A palletizing robot stands on a welded steel table, and this member ties two neighbouring legs together under the top.
- The legs are 100 mm square tube with 8 mm corner radii, at 530 mm centres, 667 mm long.
- The top is a 20 mm plate resting on the legs; the member also supports it along its edge.
- When the robot's waist brakes, the legs sway and put a bending moment of about 1.0 kN m into each end of the member.
- The plant is dusty.
- 800 a year.

The clear distance between the legs is 530 − 100 = 430 mm, and that is the length. A closed section suits a member that is bent at both ends and also holds up a plate. I take 60 x 60 x 4 mm square tube in S235: its section modulus is about 15 cm³, so 1.0 kN m gives 67 MPa.

At 60 mm it also fits on the flat of the leg, which is 84 mm wide between the corner radii. The ends can therefore be plain square saw cuts, with no coping. Sawing to length and drilling one small hole are the only steps.

Once both ends are welded the tube is sealed, and air heated by the welding would blow through the last of the bead. A 4 mm hole through one wall, at mid-length, lets it out.

The model, in OpenSCAD:

```openscad
/* Table rail. Drawn upright, along Z; in the table it lies level, with the side
   that has the hole, +X, facing down, clear of the top and of settling dust. */

$fn = 96;

LEG_W = 100;
LEG_AT = 265;
RAIL_W = 60;
RAIL_WALL = 4;
RAIL_R = 6;
VENT = 4;  // in closed weldments
RAIL_L = 2 * LEG_AT - LEG_W;
eps = 0.01;

module rounded_square(w, r) {
    offset(r = r)
        square(w - 2 * r, center = true);
}

module box_section(w, wall, r) {
    difference() {
        rounded_square(w, r);
        rounded_square(w - 2 * wall, r - wall);
    }
}

module rail() {
    difference() {
        linear_extrude(RAIL_L, center = true)
            box_section(RAIL_W, RAIL_WALL, RAIL_R);
        translate([RAIL_W / 2 - 2 * RAIL_WALL, 0, 0])
            rotate([0, 90, 0])
                cylinder(d = VENT, h = 2 * RAIL_WALL + eps);
    }
}

rail();
```
